One of two stub shafts at a robot's elbow. It also carries a levelling lever outside the arm. Distances run outward from the arm's middle plane.

- Upper arm: tapered roller bearing 70 × 110 × 25 from 57 to 82 mm, then a seal for 80 mm up to 92. Load 55 kN.
- Lower arm's ear: bore 80 H7 from 97 to 176 mm, then a recess 142 mm across up to 190. Six M10 threads on a 114 mm circle in its floor. Shims of 0.3 to 0.7 mm go there and set the bearing.
- Lever: hub from 198 to 345 mm, seal for 72 mm from 199 to 209, tapered bearings 60 × 95 × 23 from 209 and from 300 mm, held by an M60 × 2 nut 11 mm wide. Its cap reaches in to 338.
- Rods load the lever with 17 kN at 372 mm and 19 kN at 169 mm, in an emergency stop.
- 300 a year.

The overhanging lever loads this shaft most. Where the 60 mm journal begins, at 209 mm, the two rods bend it with up to 17 × 163 + 19 × 40 = 3,530 Nm. That is 166 MPa, so I choose tempered 42CrMo4, turned from bar in one piece with its flange. A crack would start in a sharp inner corner there or at the flange's outer face, at 190 mm, so each has a radius of 1 mm, which the bearing's own 1.5 mm corner clears. The peak at 209 mm is then about 2.4 × 166 = 400 MPa, below the 550 MPa at which this steel yields in such thick bar.

From the inside out, the lands are 70 mm for the elbow bearing, 80 for the seal and the ear's bore, the 140 mm flange, 72 for the lever's seal, and 60 for its bearings and the nut's thread. The 80 and 72 mm lands are also the bearings' shoulders. The 70 and 60 mm journals and the lands of both seals are ground.

The flange is 13.5 mm thick and lies on the shim, flush with the ear at 190 mm. The lever's hub turns only 8 mm away, and an M10 cap head is 10 mm high, so the six screws are countersunk.

The shaft ends at 336 mm, just past the nut and 2 mm short of the cap.

The model, in build123d:

```python
"""Right elbow shaft."""

import math
from collections import namedtuple
from build123d import *

UPPER_ARM = 1350
LEAD_IN = 1  # chamfer on shaft ends and bores
PIN_SLIP = 0.05
SHIM = 0.5  # the middle one of a set from 0.3 to 0.7
CLEARANCE = {3: 3.4, 4: 4.5, 5: 5.5, 6: 6.6, 8: 9, 10: 11, 12: 13.5, 16: 17.5, 20: 22}
SUNK_HEAD = 2.24  # ISO 10642 head, in diameters
DRILL_POINT = 0.3  # height of a 118 degree point, in diameters
Y = Vector(0, 1, 0)
Z = Vector(0, 0, 1)
Bearing = namedtuple("Bearing", "bore outside width")
ELBOW_BEARING = Bearing(70, 110, 25)  # 32014
LINK_BEARING = Bearing(60, 95, 23)  # 32012
WRIST_BEARING = Bearing(50, 80, 20)  # 32010
Drilled = namedtuple("Drilled", "at along d depth tap thread pitch sunk reamed", defaults=(0, 0, 0, 0, False))
Seat = namedtuple("Seat", "at along d depth cored fit", defaults=(0, False))
Pad = namedtuple("Pad", "at along d bore", defaults=(0,))
Pocket = namedtuple("Pocket", "corners along top floor rim", defaults=(0,))


def clear(at, along, size, depth, sunk=False):
    return Drilled(Vector(at), along, CLEARANCE[size], depth, sunk=sunk and round(SUNK_HEAD * size, 2))


def spot(u, v, level, axis):
    """The point with the coordinates u, v across an axis (x, y, z in turn) at a level along it."""
    return Vector(level, u, v) if axis.X else Vector(u, level, v) if axis.Y else Vector(u, v, level)


def polar(radius, angle, centre=(0, 0)):
    return centre[0] + radius * math.cos(math.radians(angle)), centre[1] + radius * math.sin(math.radians(angle))


def ring(radius, count, start=0, centre=(0, 0)):
    return [polar(radius, start + 360 * k / count, centre) for k in range(count)]


def bends(corners, inset=0):
    """Start, middle and end of the arc at each corner (u, v, radius) of an outline, drawn in by inset."""
    points = [Vector(u, v) for u, v, _ in corners]
    hand = math.copysign(1, sum(a.cross(b).Z for a, b in zip(points, points[1:] + points[:1])))
    arcs = []
    for k, (point, (*_, radius)) in enumerate(zip(points, corners)):
        come, go = (point - points[k - 1]).normalized(), (points[(k + 1) % len(points)] - point).normalized()
        turn = math.atan2(come.cross(go).Z, come.dot(go))
        point += Z.cross(come + go) * (hand * inset / (1 + come.dot(go)))
        radius = radius and max(radius - inset * hand * math.copysign(1, turn), 0.5)
        reach, bulge = radius * math.tan(abs(turn) / 2), radius * (1 / math.cos(turn / 2) - 1)
        arcs.append((point - come * reach, point + (go - come).normalized() * bulge, point + go * reach))
    return arcs


def outline(corners, level=0, axis=Z, inset=0):
    arcs = [[spot(p.X, p.Y, level, axis) for p in arc] for arc in bends(corners, inset)]
    edges = []
    for arc, following in zip(arcs, arcs[1:] + arcs[:1]):
        if arc[0] != arc[2]:
            edges.append(Edge.make_three_point_arc(*arc))
        edges.append(Edge.make_line(arc[2], following[0]))
    return Wire(edges)


def prism(corners, axis, start, end):
    return Solid.extrude(Face(outline(corners, start, axis)), spot(0, 0, end - start, axis))


def spun(corners, at=(0, 0, 0), along=Z):
    """The solid of revolution of an outline (radius, height, corner radius)."""
    face = Face(outline([(*c, 0)[:3] for c in corners], 0, Y))
    return Solid.revolve(face, 360, Axis.Z).transform_shape(Plane(Vector(at), z_dir=along).reverse_transform)


def cutter(feature):
    """The room that a machined feature takes."""
    if isinstance(feature, Pocket):
        return prism(feature.corners, feature.along, feature.top, feature.floor)
    r = feature.d / 2
    if isinstance(feature, Seat):
        mouth = [(r, LEAD_IN), (r + LEAD_IN, 0)] if feature.fit else [(r, 0)]
        return spun([(0, 0), (0, feature.depth), (r, feature.depth), *mouth], feature.at, feature.along)
    mouth = [(r, 0)]
    if feature.tap:
        mouth = [(feature.tap / 2, feature.thread), (feature.tap / 2, 0)]
    elif feature.sunk:
        mouth = [(r, feature.sunk / 2 - r), (feature.sunk / 2, 0)]
    return spun([(0, 0), (0, feature.depth + DRILL_POINT * feature.d), (r, feature.depth), *mouth], feature.at, feature.along)


def cut(*solids):
    add(list(solids), mode=Mode.SUBTRACT)


def machine(*groups):
    """Cuts holes, seats and pockets into the part that is being built."""
    for group in groups:
        cut(*(cutter(f) for f in group if not isinstance(f, Pad)))


def steps(*lands, ends=LEAD_IN):
    """The outline (radius, height) of lands (diameter, from, to) on a shaft, each outer corner chamfered."""
    points = []
    for k, (d, start, end) in enumerate(lands):
        before, after = (lands[i][0] if 0 <= i < len(lands) else 0 for i in (k - 1, k + 1))
        points += [(d / 2 - ends, start), (d / 2, start + ends)] if d - before > 2.5 * ends else [(d / 2, start)]
        points += [(d / 2, end - ends), (d / 2 - ends, end)] if d - after > 2.5 * ends else [(d / 2, end)]
    return points


Turned = namedtuple("Turned", "outside inside holes", defaults=((), ()))
EAR_OUT = 190
ELBOW_STUB_D, ELBOW_FLANGE = 80, (140, 14)
ELBOW_SCREWS = ring(57, 6, 0)
FORK_HALF = 92
TIP_HALF = 97
UPPER_BOSSES = [(0, FORK_HALF, ELBOW_BEARING, 10), (-UPPER_ARM, TIP_HALF, WRIST_BEARING, 9)]  # x, face, bearing, room for the seal
LINK_BEARINGS = (209, 300)  # inner faces of the two bearings
ELBOW_SEAT, ELBOW_SHIM_Y = FORK_HALF - UPPER_BOSSES[0][3], EAR_OUT - ELBOW_FLANGE[1]
ELBOW_LANDS = [(ELBOW_BEARING.bore - 0.01, ELBOW_SEAT - ELBOW_BEARING.width, ELBOW_SEAT), (ELBOW_STUB_D - PIN_SLIP, ELBOW_SEAT, ELBOW_SHIM_Y + SHIM), (ELBOW_FLANGE[0], ELBOW_SHIM_Y + SHIM, EAR_OUT)]
ELBOW_HOLES = [clear((x, y, EAR_OUT), -Z, 10, ELBOW_FLANGE[1] + 2, sunk=True) for x, y in ELBOW_SCREWS]
NUT_Y, NUT = LINK_BEARINGS[1] + LINK_BEARING.width, (60, 2, 80, 11)  # KM 12: thread, pitch, outside, width
LINK_SEAL_D = 72
INNER_CORNERS = [(LINK_SEAL_D, EAR_OUT), (LINK_BEARING.bore, LINK_BEARINGS[0])]  # diameter and height of those that the lever bends most
CORNER_R = 1  # clears the bearing's own corner of 1.5
RIGHT_STUB = Turned(steps(*ELBOW_LANDS, (LINK_SEAL_D, EAR_OUT, LINK_BEARINGS[0]), (LINK_BEARING.bore, LINK_BEARINGS[0], NUT_Y + NUT[3] + 2)), holes=ELBOW_HOLES)
shape = RIGHT_STUB

inside = shape.inside or [(0, shape.outside[0][1]), (0, shape.outside[-1][1])]
with BuildPart() as part:
    with BuildSketch(Plane.XZ):
        Polygon(*shape.outside, *inside[::-1], align=None)
    revolve(axis=Axis.Z)
    fillet([e for e in part.edges() for d, z in INNER_CORNERS if all(abs((e @ t - Z * z).length - d / 2) < 1e-3 for t in (0, 0.5))], CORNER_R)
    if shape.holes:
        machine(shape.holes)

result = part.part
```
